One support carries the electronics in a drone's nose, fixed to the airframe's deck at z = 68 mm by four M4 threads at x = ±46, y = 244 and 328 (y back from the nose tip, z up from the cover seam). It holds a radar at y = 112 on three M4 screws of 32 mm radius, a radio at y = 192 and a twin camera at y = 46, all standing at z = 103; a flight board over the deck round y = 286 with holes at ±60 and ±30 mm; two lamp boards that face ahead at x = ±102, y = 25, z = 78; four posts for the lower cover at x = ±92, y = 80 and 195; and two M4 clinch nuts, in 5.4 mm holes at x = ±86, y = 56, for the screws of the upper cover, which rests on the shelf there. Allow 2 kg, centred 130 mm ahead of the first deck screws, at 3 g, in damp air; 2,000 are needed a year.

The equipment sits on three faces: the deck, a level 35 mm above it, and an upright face in front. One strip of 5052-H32 sheet with three bends makes all three, and its holes are laser-cut in the flat, so 2,000 a year need no die.

The thickness comes from the overhang. At the first deck screws, 2 kg at 3 g gives 59 N × 0.13 m = 7.7 N m. The foot is 180 mm wide, less two 4.5 mm holes, so 2.5 mm sheet has a section modulus of 178 mm³ and sees 43 MPa. That is low enough for repeated landings.

The top widens to 260 mm at the front for the lamp boards and narrows behind. The front flange hangs 46 mm down, stiffens the free edge and has M2.5 threads for the lamps. A 24 mm hole under the radar passes its cable. Anodising covers the sheet against damp.

The part in FreeCAD (millimetres):

```python
"""Avionics shelf."""

import FreeCAD as App
import Part
from FreeCAD import Vector
from math import cos, radians, sin

CLEAR = {2.5: 2.9, 3: 3.4, 4: 4.5, 5: 5.5, 6: 6.6}
BOTH = (1, -1)
HINGE_Y = 340
HINGE_Z = 630
MEMBER_HALF = 45
POWER_Y, POWER_SCREWS = 26, (46, 42)
BEND_R = 2.5
NOSE_Y, NOSE_Z = -600, 607
LAMP_X = 102
LAMP_Z = 78
SHELF_T, SHELF_TOP, SHELF_FRONT, SHELF_RISER, SHELF_BACK = 2.5, 103, 25, 219, 340
SHELF_HALF, SHELF_FOOT, LAMP_FLANGE, WELL_AT = 130, 90, 57, (86, 56)
CHIN_POSTS = [(side * 92, y) for side in BOTH for y in (80, 195)]
RADAR_Y = 112
RADAR_SCREW_R = 32
FLIGHT_Y = 286
FLIGHT_SCREWS = (60, 30)
RADIO_Y = 192
LAMP_SCREWS = [(0, 11), (0, -11)]


def polar(r, angle):
    return r * cos(radians(angle)), r * sin(radians(angle))


def corners(x, y):
    return [(i * x, j * y) for i in BOTH for j in BOTH]


DECK_POSTS = [(x, y + POWER_Y) for x, y in corners(*POWER_SCREWS)]
MEMBER_Y = -HINGE_Y - NOSE_Y
DECK_Z = HINGE_Z + MEMBER_HALF - NOSE_Z
STEREO_Y = 34
STEREO_TAPS = [(side * 45, 12) for side in BOTH]
RADAR_TAPS = [polar(RADAR_SCREW_R, 90 + 120 * k) for k in range(3)]
RADIO_TAPS = [(side * 40, 0) for side in BOTH]


def shelf_holes():
    """(place, diameter) in the foot and the top."""
    foot = [*[((x, y + MEMBER_Y), CLEAR[4]) for x, y in DECK_POSTS],
            *[((x, y + FLIGHT_Y), 4.2) for x, y in corners(*FLIGHT_SCREWS)]]
    top = [*[(at, CLEAR[4]) for at in CHIN_POSTS],
           *[((side * WELL_AT[0], WELL_AT[1]), 5.4) for side in BOTH],
           ((0, RADAR_Y), 24),
           *[((x, y + RADAR_Y), CLEAR[4]) for x, y in RADAR_TAPS],
           *[((x, y + STEREO_Y), CLEAR[3]) for x, y in STEREO_TAPS],
           *[((x, y + RADIO_Y), CLEAR[3]) for x, y in RADIO_TAPS]]
    return foot, top


SHELF_PLAN = [(SHELF_HALF, 0), (SHELF_HALF, 45), (108, 70), (108, SHELF_RISER - 14), (SHELF_FOOT, SHELF_RISER - 10), (SHELF_FOOT, SHELF_BACK - 15),
              (SHELF_FOOT - 15, SHELF_BACK)]


def prism(points, along):
    """The solid of a closed polygon, extruded."""
    return Part.Face(Part.makePolygon(points + points[:1])).extrude(along)


def bend(sheet, places, radius):
    """Rounds the edges along X that run through the (y, z) places."""
    edges = [e for e in sheet.Edges
             if any(e.CenterOfMass.distanceToPoint(Vector(0, y, z)) < 0.01 for y, z in places)]
    return sheet.makeFillet(radius, edges)


def folded():
    """The sheet with its square bends, over the full width."""
    front_in = SHELF_FRONT + SHELF_T
    top_in = SHELF_TOP - SHELF_T
    riser_front = SHELF_RISER - SHELF_T / 2
    riser_back = SHELF_RISER + SHELF_T / 2
    foot_top = DECK_Z + SHELF_T
    section = [(SHELF_FRONT, LAMP_FLANGE), (SHELF_FRONT, SHELF_TOP), (riser_back, SHELF_TOP), (riser_back, foot_top), (SHELF_BACK, foot_top),
               (SHELF_BACK, DECK_Z), (riser_front, DECK_Z), (riser_front, top_in), (front_in, top_in), (front_in, LAMP_FLANGE)]
    sheet = prism([Vector(-SHELF_HALF, y, z) for y, z in section], Vector(2 * SHELF_HALF, 0, 0))
    sheet = bend(sheet, [(front_in, top_in), (riser_front, top_in), (riser_back, foot_top)], BEND_R)
    return bend(sheet, [(SHELF_FRONT, SHELF_TOP), (riser_back, SHELF_TOP), (riser_front, DECK_Z)], BEND_R + SHELF_T)


def make_avionics_shelf():
    foot, top = shelf_holes()
    plan = SHELF_PLAN + [(-x, y) for x, y in reversed(SHELF_PLAN)]
    shelf = folded().common(prism([Vector(x, y, 0) for x, y in plan], Vector(0, 0, 2 * SHELF_TOP)))
    holes = [Part.makeCylinder(d / 2, SHELF_TOP - DECK_Z + 2, Vector(x, y, DECK_Z - 1)) for (x, y), d in foot + top]
    lamp_taps = [Part.makeCylinder(2.5 / 2, SHELF_T + 2, Vector(side * LAMP_X + x, SHELF_FRONT - 1, LAMP_Z + z), Vector(0, 1, 0))
                 for side in BOTH for x, z in LAMP_SCREWS]
    return shelf.cut(holes + lamp_taps).removeSplitter()


result = make_avionics_shelf()
Part.show(result)
```
